All supplies enter a robot's base through one removable panel at the back. Datum: centre line, x to the right, z up from the foot.

The base's rear face is an arched outline 144 wide, from z 5 to 180, with M4 threads at (±31, 171), (±65.5, 102) and (±50, 33) and a soft seal under the panel.

The panel carries:
- a connector housing at z 135, with a 66×35 opening and M4 screws on 83×32;
- two M10×1 air unions at (52, 104) and (56, 123);
- an M4 earth screw inside at (−51, 80);
- a plastic board carrier on two 3 mm screws at (±21.5, 70);
- a battery hatch at z 44, with M3 screws on 63×28. A cell 17 across and 33.5 long, with its plug beside it, comes out there.

The connector is pulled and plugged by hand. Water jets; 1,000 panels a year.

This is a flat panel with many openings, so it is laser cut from S235, tapped in a jig and zinc plated.

I make it 4 thick so that it can hold its own threads. That gives M4 over five turns, M3 eight and the M10×1 unions four, and no nuts have to be held inside the base. It also resists bending between the six edge screws when the connector is pulled.

The outline follows the base's rear face, so the seal is covered all round. The connector opening is 66 × 35 as given.

The battery window is 53 × 18. The 17 mm cell passes with 0.5 on each side, and the length beyond its 33.5 leaves 19.5 for the plug and a fingertip. The hatch screws stand 5 outside the window at the sides and at top and bottom, which leaves a rim for a seal.

The part in FreeCAD (millimetres):

```python
"""Rear plate, drawn lying down: y is the height from the foot, and z runs outward from the inner face."""

import math
import FreeCAD as App
import Part
from FreeCAD import Vector


def pairs(*points):
    """Each point and its mirror image in the first coordinate."""
    return [(way * u, v) for u, v in points for way in (-1, 1)]


def grid(du, dv, about=(0, 0)):
    return [(about[0] + a * du / 2, about[1] + b * dv / 2) for a, b in ((-1, -1), (1, -1), (1, 1), (-1, 1))]


CLEAR = {2.5: 2.9, 3: 3.4, 4: 4.5, 5: 5.5, 6: 6.6, 10: 11}
BOX_ROWS = ((-157, -72, 72, 5, 98, 180, 3.6, 3.6, 3.2, 2.7), (-100, -74, 74, 4, 98, 182, 3.6, 3.6, 3.2, 2.7), (-30, -76, 76, 3, 98, 184, 3.6, 3.6, 3.2, 2.7))
PLATE_T = 4
PLATE_SCREWS = pairs((31, 171), (65.5, 102), (50, 33))
SOCKET_AT, SOCKET_WINDOW = (0, 135), (66, 35)  # heavy-duty connector, size 10B
SOCKET_SCREWS = grid(83, 32, SOCKET_AT)
HATCH_AT = (0, 44)
HATCH_WINDOW = (53, 18)
HATCH_SCREWS, CARRIER_SCREWS = grid(63, 28, HATCH_AT), pairs((21.5, 70))
AIR_INLETS = [(52, 104), (56, 123)]
EARTH_AT = (-51, 80)


def quarter(p, q, count=9):
    """Points on u^p + v^q = 1 from (1, 0) to (0, 1), closer together where it turns."""
    rays = [(abs(math.cos(k * math.pi / 360)), math.sin(k * math.pi / 360)) for k in range(181)]
    fine = []
    for c, s in rays:
        r = 1 / max(c, s)
        for _ in range(8):
            r -= ((r * c) ** p + (r * s) ** q - 1) * r / (p * (r * c) ** p + q * (r * s) ** q)
        fine.append((r * c, r * s))
    turn = [math.atan2(q * v ** (q - 1), p * u ** (p - 1)) for u, v in fine]
    run = [0]
    for k in range(180):
        run.append(run[-1] + math.dist(fine[k], fine[k + 1]) + 0.3 * abs(turn[k + 1] - turn[k]))
    points = []
    i = 0
    for k in range(1, count):
        s = run[-1] * k / count
        while run[i + 1] <= s:
            i += 1
        t = (s - run[i]) / (run[i + 1] - run[i])
        points.append(tuple(a + (b - a) * t for a, b in zip(fine[i], fine[i + 1])))
    return [(1, 0), *points, (0, 1)]


def section(row):
    """A row's closed outline."""
    _, x0, x1, low, mid, high, left, right, across, under = row
    points = []
    for x, p, v, back in ((x1, right, high, True), (x1, right, low, False), (x0, left, low, True), (x0, left, high, False)):
        arc = quarter(under, under) if under and v == low else quarter(p, across)
        for a, b in (arc[::-1] if back else arc)[:-1]:
            points.append(Vector(x * a, mid + (v - mid) * b, 0))
    curve = Part.BSplineCurve()
    curve.interpolate(Points=points, PeriodicFlag=True, Parameters=list(range(len(points) + 1)))
    return Part.Wire([curve.toShape()])


def window(place, size):
    box = Part.makeBox(size[0], size[1], PLATE_T, Vector(place[0] - size[0] / 2, place[1] - size[1] / 2, 0))
    return box.makeFillet(2, [e for e in box.Edges if e.BoundBox.ZLength > PLATE_T / 2])


def pierce(points, d):
    return [Part.makeCylinder(d / 2, PLATE_T, Vector(x, y, 0)) for x, y in points]


REAR_PLATE_THREADS = {4: [*SOCKET_SCREWS, EARTH_AT], 3: HATCH_SCREWS, 10: AIR_INLETS}

plate = Part.Face(section(BOX_ROWS[0])).extrude(Vector(0, 0, PLATE_T))

openings = [window(SOCKET_AT, SOCKET_WINDOW), window(HATCH_AT, HATCH_WINDOW)]
openings += pierce(PLATE_SCREWS, CLEAR[4])
openings += pierce(CARRIER_SCREWS, CLEAR[3])
for m, points in REAR_PLATE_THREADS.items():
    openings += pierce(points, m)

result = plate.cut(openings)
Part.show(result)
```
